- Holds a slim steel fingertip on an exchangeable socket, and lets a table dock catch the tip when it is put away.
- Datum: the socket's end face and centre. Heights downward; −x is the gripping side.
- Socket: a recess of 6 × 10 mm with 2.5 mm corners, 2.2 mm deep, the long side along y. An M3 screw comes down its centre and ends 2.5 mm below the face.
- Blade: 2.66 mm thick, root 11.6 mm wide, top edge 2 mm below the face, back at x −4.2. Two M2 countersunk holes 2.75 mm from its top edge, at y ±3.1.
- Dock plate: 1.52 mm thick, directly under the parked socket. Its eye is an ellipse, 17.8 mm along x and 20.8 mm along y. The tip enters centred, then shifts 2.5 mm to +x and must be caught.
- Load: 15.6 N on the blade's point, 57 mm from its top edge, pushing to +x.
- 150 a year.

Catching asks for a neck and a collar, both round, so the part is turned from 6061; the lug and the flat are milled.

The neck is 12 mm across and 2 mm high, which leaves 0.48 mm over the dock plate. The collar is 17 mm across. It passes the eye with 0.4 mm at the tightest place, on the +x side, and after the shift it lies 2.1 mm under the plate, while the neck still clears by 0.4 mm.

On top a lug of 5.95 × 9.95 mm enters the recess and keeps the tip from turning. The M3 thread starts in the lug, so the screw holds over 4.5 mm.

The blade lies on a flat at x −4.2. The load tips it over the collar's lower edge, 51.5 mm from the point and 2.75 mm from the screws: 15.6 × 51.5 / 2.75 = 292 N, or 146 N per M2 screw. The collar is 5.5 mm high to give that lever. The M2 threads sit either side of the M3 hole with 0.69 mm of metal between at the narrowest.

The part in CadQuery (millimetres):

```python
"""Blade collar. Z = 0 is the socket's end face and Z points up, into the socket, so all that lies below the face is negative."""

import math
import cadquery as cq

KEY_PLAY = 0.05
COLLAR_D, COLLAR_HEIGHT, NECK_D, NECK_HEIGHT = 17, 5.5, 12, 2
LUG_SIZE, LUG_HEIGHT = (6, 10), 2
COLLAR_FLAT, BLADE_SCREW_Y = -4.2, 3.1
PITCH = {2: 0.4, 3: 0.5}
DOWN = (0, 0, -1)


def drilling(at, along, d, depth, thread):
    """The cutter of a threaded hole: thread diameter first, then the core with its drill point."""
    core = (d - PITCH[d]) / 2
    point = core * math.tan(math.radians(20))
    cutter = (
        cq.Workplane("XZ")
        .polyline([(0, -0.5), (d / 2, -0.5), (d / 2, thread), (core, thread), (core, depth), (0, depth + point)])
        .close()
        .revolve(360, (0, 0), (0, 1))
    )
    return cq.Workplane(obj=cutter.val().moved(cq.Plane(origin=at, normal=along).location))


COLLAR_END = -NECK_HEIGHT - COLLAR_HEIGHT
BLADE_SCREW_Z = -NECK_HEIGHT - COLLAR_HEIGHT / 2
TIP_THREAD = drilling((0, 0, LUG_HEIGHT), DOWN, 3, 8, 6.2)
BLADE_THREADS = [drilling((COLLAR_FLAT, y, BLADE_SCREW_Z), (1, 0, 0), 2, 5.6, 4.2) for y in (BLADE_SCREW_Y, -BLADE_SCREW_Y)]


def make_blade_collar():
    """Root of a slim tip; the release plate of a dock catches it by its neck."""
    lug = (
        cq.Workplane("XY")
        .rect(LUG_SIZE[0] - KEY_PLAY, LUG_SIZE[1] - KEY_PLAY)
        .extrude(LUG_HEIGHT)
        .edges("|Z")
        .fillet(2.5)
    )
    neck = cq.Workplane("XY").circle(NECK_D / 2).extrude(-NECK_HEIGHT)
    waste = (
        cq.Workplane("XY")
        .box(COLLAR_D, 2 * COLLAR_D, COLLAR_HEIGHT, centered=(False, True, False))
        .translate((COLLAR_FLAT - COLLAR_D, 0, COLLAR_END))
    )
    collar = (
        cq.Workplane("XY", origin=(0, 0, COLLAR_END))
        .circle(COLLAR_D / 2)
        .extrude(COLLAR_HEIGHT)
        .faces("<Z")
        .edges()
        .chamfer(1)
        .cut(waste)
        .union(neck)
        .union(lug)
    )
    for hole in [TIP_THREAD, *BLADE_THREADS]:
        collar = collar.cut(hole)
    return collar


result = make_blade_collar()
```
